Two alike shafts carry the mitre gears in a robot's wrist, 800 a year. One takes a belt pulley at its outer end, the other the input of a reducer.

Datum: the point where the two axes cross; distances along the shaft in mm.

- Mitre gear: bore 8 H7, from 7.5 to 20.5, with a 2 mm keyway; held by an M4 set screw at 16, which bears on the key; a 0.5 shim behind it.
- Two bearings, 8 x 16 x 5, at 21 and 44. Inner rings tight, with a loose spacer between them.
- Lip seal for a Ø10 shaft, from 50 to 54.
- Pulley or reducer input: bore 8, seated at 56.5, 2 mm keyway, held by an M3 end screw and a washer 10.5 from the seat.
- Peak torque 0.46 N m; belt load 60 N at 63; up to 5,000 rpm.
- Grease on the gear side only.

Stress is no worry here. The belt's 60 N acts 16 mm beyond the outer bearing's middle, which gives about 19 MPa in an 8 mm shaft. Wear and fit decide. Pre-hardened 42CrMo4 bar can be turned and ground with no heat treatment afterwards, so it stays straight. At about 30 HRC it is softer than the 45 usually asked for under a lip seal, so wear there is to be tested.

A Ø10 collar from 49 to 56.5 does three jobs: the outer bearing is pressed against it, the seal runs on it, and the pulley seats on its far end. Both bearings go on from the gear end. The journals are ground to 8.004 mm for a light press, and relieved to Ø7.6 under the spacer.

The gear and pulley seats are 7.98 mm, so those pieces slide on by hand. Each has an 8 mm keyseat, 1.2 mm deep, on the same side of the shaft. The outer end stops 10 mm past its seat, 0.5 mm short of the washer, so the screw clamps the hub.

CAD program (FreeCAD, mm):

```python
"""Bevel shaft."""

import math
import FreeCAD as App
import Part
from FreeCAD import Vector

# A screw and washer in the shaft's end draw the pulley against a shoulder, over a key to DIN 6885.
PULLEY_BORE = 8
PULLEY_KEY = 2
PULLEY_SCREW = 3
SCREW_PITCH = 0.5
SHAFT_END = 10
WRIST_PULLEY_Y = 56.5

MITRE_SCREW_Z = 16
BEVEL_SEAL_D = 10
JOURNAL_D = 8.004
BEVEL_SHAFT = [(3.5, 7.5), (3.99, 8), (3.99, 20.5), (JOURNAL_D / 2, 21), (JOURNAL_D / 2, 49), (BEVEL_SEAL_D / 2, 49), (BEVEL_SEAL_D / 2, WRIST_PULLEY_Y - 0.6),
               (BEVEL_SEAL_D / 2 - 0.2, WRIST_PULLEY_Y), (3.99, WRIST_PULLEY_Y), (3.99, WRIST_PULLEY_Y + SHAFT_END - 0.5), (3.5, WRIST_PULLEY_Y + SHAFT_END)]
BEVEL_RELIEF = (7.6, 28, 42)  # between the journals
BEVEL_KEYS = [MITRE_SCREW_Z - SHAFT_END / 2 - 0.5, WRIST_PULLEY_Y]  # for the gear, and for the pulley or the reducer's input


def turned(*profile):
    """A solid of revolution about z, from (radius, z) corners."""
    points = [Vector(r, 0, z) for r, z in profile]
    face = Part.Face(Part.makePolygon(points + points[:1]))
    return face.revolve(Vector(0, 0, 0), Vector(0, 0, 1), 360)


def ring(outer_d, inner_d, z0, z1):
    return turned((inner_d / 2, z0), (outer_d / 2, z0), (outer_d / 2, z1), (inner_d / 2, z1))


def key_seat(z):
    """In a shaft on which the pulley's inner face stands at z."""
    x, half = PULLEY_BORE / 2, PULLEY_KEY / 2
    start, end = z + 1 + half, z + SHAFT_END - 1 - half
    a, b = Vector(x, half, start), Vector(x, half, end)
    c, d = Vector(x, -half, end), Vector(x, -half, start)
    outline = Part.Wire([
        Part.LineSegment(a, b).toShape(),
        Part.Arc(b, Vector(x, 0, end + half), c).toShape(),
        Part.LineSegment(c, d).toShape(),
        Part.Arc(d, Vector(x, 0, start - half), a).toShape(),
    ])
    return Part.Face(outline).extrude(Vector(-0.6 * PULLEY_KEY, 0, 0))


def end_tap(z):
    top = z + SHAFT_END
    r, core_r = PULLEY_SCREW / 2, (PULLEY_SCREW - SCREW_PITCH) / 2
    depth = 2 * PULLEY_SCREW + 2
    drilled = depth + 2.5 * SCREW_PITCH
    point = core_r * math.tan(math.radians(20))
    return turned((0, top - drilled - point), (core_r, top - drilled), (core_r, top - depth),
                  (r, top - depth), (r, top), (0, top))


def make_bevel_shaft():
    shaft = turned((0, BEVEL_SHAFT[0][1]), *BEVEL_SHAFT, (0, BEVEL_SHAFT[-1][1]))
    shaft = shaft.cut(ring(BEVEL_RELIEF[0] + 10, *BEVEL_RELIEF))
    for z in BEVEL_KEYS:
        shaft = shaft.cut(key_seat(z))
    return shaft.cut(end_tap(WRIST_PULLEY_Y))


result = make_bevel_shaft()
Part.show(result)
```
